Design the left elevator of the drone's tailplane; it swings 20° each way. x is measured from the centre plane along the hinge line.

The tailplane is sintered nylon. Its hollow rear edge has a radius of 8.1 mm at x 65, falling to 4.3 mm at the tip, x 568. The trailing edge lies 68 mm behind the hinge inboard and 26 mm at the tip. Three lugs, 8 mm wide, reach in at x 100, 300 and 535, with radii of 6.7, 5.3 and 3.5 mm.

A pointed steel pin, 2 mm x 470, goes in from the tip through all three. A 2.9 x 6.5 mm screw closes the hole behind it. The drive is a 5 mm steel rod that lies on the hinge line up to x 85 and there turns 25 mm aft. Cruise load is about 0.12 N m. Rain, −10 to 40 °C; 120 a year.

Nylon shrinks far more in the cold than steel. If the elevator is sintered PA12 like the tailplane, both move alike and the lugs keep their 0.7 mm side gaps. The steel pin differs: over 470 mm by about 1.2 mm from 20 to −10 °C, so it has 1 mm of room at each end.

The nose is round, 0.7 mm smaller in radius than the hollow it turns in. Outer walls are 0.9 mm and the nose 1 mm, with solid nylon beside the lugs and round the rod.

A long 2 mm pin is hard to feed through a hollow part. So each hollow narrows over 8 mm into a short seat, and the pin's point finds its way from the tip inward. The seats are drilled after sintering. Six slots in the nose, 16 x 4 mm, let the powder out and later some of the rain. They lie at mid-height, up to 4 mm above the floor of the hollow. The open inner end drains it further, but with the tail level these alone would leave about 2 mm of water beside the inner lug. So a drain hole goes through the underside there, at x 128, 6 mm behind the hinge line. It is 10 mm wide, because over a 3 mm hole surface tension can hold some 9 mm of water. Less than 1 mm stays, there and outboard of the middle lug.

The rod's bent leg is bedded in silicone in a 5.2 mm blind socket, which turns the elevator without any screw. The socket is 17.5 mm deep and ends 26 mm behind the hinge line; ahead of it an open slot takes the rod's bend.

The part in FreeCAD (millimetres):

```python
"""Left elevator. x is the brief's; y runs aft, with the hinge line at y 985, and z runs up from that line."""

import math
import FreeCAD as App
import Part
from FreeCAD import Vector

GLUE = 0.1  # bond line
TAIL_EDGE = 0.7
TAIL_ROWS = [(0, 880, 1058, 10), (548, 915, 1013, 6.2), (562, 920, 1012, 5.9), (568, 930, 1011, 5.2)]  # x, leading edge, trailing edge, half thickness
ELEVATOR_Y = 985
ELEVATOR_X = 65
KNUCKLES_X = (100, 300, 535)
PIN_PLAY = 0.3
COVE_GAP = 0.7
ELEVATOR_ROD, ELEVATOR_ROD_D, ELEVATOR_ROD_R = (85, 25), 5, 7.5  # the U that joins the elevators: half its span, and its legs
ELEVATOR_PIN_D = 2
ELEVATOR_PIN_L = 470
PIN_SCREW_L = 6.5
PIN_END_ROOM = 1  # at each end, as the nylon elevator shrinks more in the cold than its steel pin
ELEVATOR_PIN_X = TAIL_ROWS[-1][0] - PIN_SCREW_L - PIN_END_ROOM - ELEVATOR_PIN_L  # its inner end
NOSE_WALL = 1
ELEVATOR_HOLLOWS = [(111, 289), (311, 524)]
FUNNEL, NOSE_SLOT, NOSE_SLOTS_X = 8, (16, 4), (135, 200, 265, 335, 415, 500)  # each hollow leads its pin into the seat, and lets its powder out into the cove
DRAIN_D, DRAIN_X, DRAIN_Y = 10, 128, ELEVATOR_Y + 6  # in the underside by the inner lug; so wide that surface tension doesn't hold the water


def steps(first, last, count):
    return [first + (last - first) * k / count for k in range(count + 1)]


def between(rows, at):
    """The row at that station, on a straight line through the two given rows."""
    a, b = rows
    t = (at - a[0]) / (b[0] - a[0])
    return [a[i] + t * (b[i] - a[i]) for i in range(1, len(a))]


def block(x0, x1, y0, y1, z0, z1):
    return Part.makeBox(x1 - x0, y1 - y0, z1 - z0, Vector(x0, y0, z0))


def rod(d, a, b):
    a, b = Vector(*a), Vector(*b)
    return Part.makeCylinder(d / 2, (b - a).Length, a, b - a)


def foil_point(u, side, lead, trail, half, inset=0):
    """A point of a four-digit NACA section: at u of the chord, above (1) or below (-1)."""
    def at(u):
        form = 10 * (0.2969 * u ** 0.5 - 0.126 * u - 0.3516 * u ** 2 + 0.2843 * u ** 3 - 0.1036 * u ** 4)
        return Vector(lead + u * (trail - lead), half * side * form + side * TAIL_EDGE * u, 0)

    along = (at(u + 1e-4) - at(u)).normalize() if u else Vector(0, side, 0)
    return at(u) + Vector(along.y, -along.x, 0) * (side * inset)


def foil(x, lead, trail, half, end=1, inset=0):
    """The section at x, cut off square at that part of the chord."""
    spots = [end * (1 - math.cos(math.radians(a))) / (1 - math.cos(math.radians(135))) for a in steps(0, 135, 14)]
    points = [foil_point(u, 1, lead, trail, half, inset) for u in spots[::-1]]
    points += [foil_point(u, -1, lead, trail, half, inset) for u in spots[1:]]
    points = [Vector(x, p.x, p.y) for p in points]
    curve = Part.BSplineCurve()
    curve.interpolate(Points=points, Parameters=[float(k) for k in range(len(points))])
    return Part.Wire([curve.toShape(), Part.makeLine(points[-1], points[0])])


def chord_part(rows, x, y):
    lead, trail, _ = between(rows, x)
    return (y - lead) / (trail - lead)


def tail_body(rows, inset=0, end=1):
    return Part.makeLoft([foil(*r, end=end, inset=inset) for r in rows], True, True)


def nose_radius(rows, at, y):
    """Of a tail surface's round nose, just under the fixed surface's half thickness at the hinge."""
    return foil_point(chord_part(rows, at, y), 1, *between(rows, at)).y - 0.3


def cone(a, b, ra, rb):
    a, b = Vector(*a), Vector(*b)
    return Part.makeLoft([Part.Wire(Part.makeCircle(ra + (rb - ra) * t, a + (b - a) * t, b - a)) for t in steps(0, 1, 12)], True)


def pin_hollow(outer, inner, ra, rb, bore):
    """The room in a tail surface's nose from outer to inner, where it narrows to the bore of the hinge pin."""
    corners = [(outer, 0), (outer, ra), (inner + FUNNEL, rb), (inner, bore / 2), (inner, 0), (outer, 0)]
    profile = Part.Face(Part.makePolygon([Vector(x, ELEVATOR_Y + r, 0) for x, r in corners]))
    return profile.revolve(Vector(0, ELEVATOR_Y, 0), Vector(1, 0, 0), 360)


def elevator_cone(x0, x1):
    return cone((x0, ELEVATOR_Y, 0), (x1, ELEVATOR_Y, 0), *[nose_radius(TAIL_ROWS[:2], x, ELEVATOR_Y) for x in (x0, x1)])


def knuckle(x, grow):
    """A lug of the tailplane that reaches into the elevator's nose and bears its hinge pin."""
    r = nose_radius(TAIL_ROWS[:2], x, ELEVATOR_Y) - 0.4
    x0, x1, neck = x - 4 - grow, x + 4 + grow, 0.7 * r + 9 * grow
    return rod(2 * r + 2 * grow, (x0, ELEVATOR_Y, 0), (x1, ELEVATOR_Y, 0)), block(x0, x1, ELEVATOR_Y - 11, ELEVATOR_Y, -neck, neck)


def powder_slots(size, places, y0, y1):
    """Slots that lie along the span, through what stands between two stations."""
    length, height = size
    slots = []
    for x in places:
        slot = block(x - length / 2, x + length / 2, y0, y1, -height / 2, height / 2)
        slots.append(slot.makeFillet(height / 2 - 0.2, [e for e in slot.Edges if e.BoundBox.YLength > 1]))
    return slots


x0, tip = ELEVATOR_X + COVE_GAP, TAIL_ROWS[-1][0]
room = tail_body(TAIL_ROWS[:2], 0.9, 0.9).common(block(0, ELEVATOR_HOLLOWS[-1][1] - FUNNEL, ELEVATOR_Y + 2.2, 1100, -20, 20))
(leg_x, leg), socket = ELEVATOR_ROD, ELEVATOR_ROD_D / 2 + GLUE
solid = [block(x - 7, inner + FUNNEL - 1, 900, ELEVATOR_Y + 9, -20, 20) for x, (inner, _) in zip(KNUCKLES_X, ELEVATOR_HOLLOWS)] + [block(0, KNUCKLES_X[0], 900, ELEVATOR_Y + 11, -20, 20)]
solid.append(block(leg_x - 5, leg_x + 5, 900, ELEVATOR_Y + leg + 3, -20, 20))

part = tail_body(TAIL_ROWS)
part = part.common(block(x0, tip + 1, ELEVATOR_Y, 1100, -20, 20))
part = part.cut(room.cut(solid))
part = part.fuse(elevator_cone(x0, tip).common(block(x0, tip, 900, ELEVATOR_Y + 2, -20, 20))).removeSplitter()
for inner, outer in ELEVATOR_HOLLOWS:
    radii = [nose_radius(TAIL_ROWS[:2], x, ELEVATOR_Y) - NOSE_WALL for x in (outer, inner + FUNNEL)]
    part = part.cut(pin_hollow(outer, inner, *radii, ELEVATOR_PIN_D))
part = part.cut(powder_slots(NOSE_SLOT, NOSE_SLOTS_X, ELEVATOR_Y - 10, ELEVATOR_Y + 5))
part = part.cut(rod(DRAIN_D, (DRAIN_X, DRAIN_Y, -20), (DRAIN_X, DRAIN_Y, 0)))
part = part.cut([piece for x in KNUCKLES_X for piece in knuckle(x, COVE_GAP)])
part = part.cut(rod(ELEVATOR_PIN_D + PIN_PLAY, (ELEVATOR_PIN_X - PIN_END_ROOM, ELEVATOR_Y, 0), (tip + 1, ELEVATOR_Y, 0)))  # the pin is dry, behind a screw
part = part.cut(block(0, leg_x + socket + GLUE, 900, ELEVATOR_Y + ELEVATOR_ROD_R + 1, -socket - GLUE, socket + GLUE))
part = part.cut(rod(2 * socket, (leg_x, ELEVATOR_Y, 0), (leg_x, ELEVATOR_Y + leg + 1, 0)))  # for the rod's leg

result = part.removeSplitter()
Part.show(result)
```
